Background: a folded stainless connector box under a robot holds a back-up cell and a board whose plugs must be reached now and then. This part closes the opening in the box's end wall.

- Opening 120 × 56 mm with 5 mm corners
- Four M3 threads, flush with the wall, on a 60 × 67 mm rectangle about the opening's centre (67 across the opening's short side)
- Flat wall around that centre: 150 mm wide, 82 mm high
- 200 V leads run inside, so it may only open with a tool
- Room air in a clean room; hand pressure only
- 150 a year, opened every few years

The threads lie above and below the opening, 33.5 mm from its centre, so the plate has to reach past them. At 132 × 78 mm it overlaps the opening by 6 mm at the ends and 11 mm along the long sides, and stays on the flat of the wall.

It is a flat blank, laser cut from 1.21 mm 304 sheet. Stainless matches the box and needs no paint. Held by four screws against a flat wall, it needs no folded edge to resist a hand.

Four 3.4 mm holes take M3 screws, so a screwdriver is needed to get at the 200 V leads. The corners have a 5 mm radius, so that none is sharp to the hand.

CAD program (build123d, mm):

```python
"""Box hatch."""

from build123d import *

CLEAR = {3: 3.4, 4: 4.5, 5: 5.5, 6: 6.6, 8: 8.5}


def grid(width, depth, x=0, y=0):
    """The corners of a rectangle about x, y."""
    return [(x + i * width / 2, y + j * depth / 2) for i, j in ((-1, -1), (1, -1), (1, 1), (-1, 1))]


BOX_T = 1.21
HATCH = (132, 78)
HATCH_CORNER = 5
HATCH_SCREWS = grid(60, 67)


def hatch_plan():
    with BuildSketch() as plan:
        RectangleRounded(*HATCH, HATCH_CORNER)
        with Locations(*HATCH_SCREWS):
            Circle(CLEAR[3] / 2, mode=Mode.SUBTRACT)
    return plan.sketch


with BuildPart() as hatch:
    extrude(hatch_plan(), BOX_T)

result = hatch.part
```
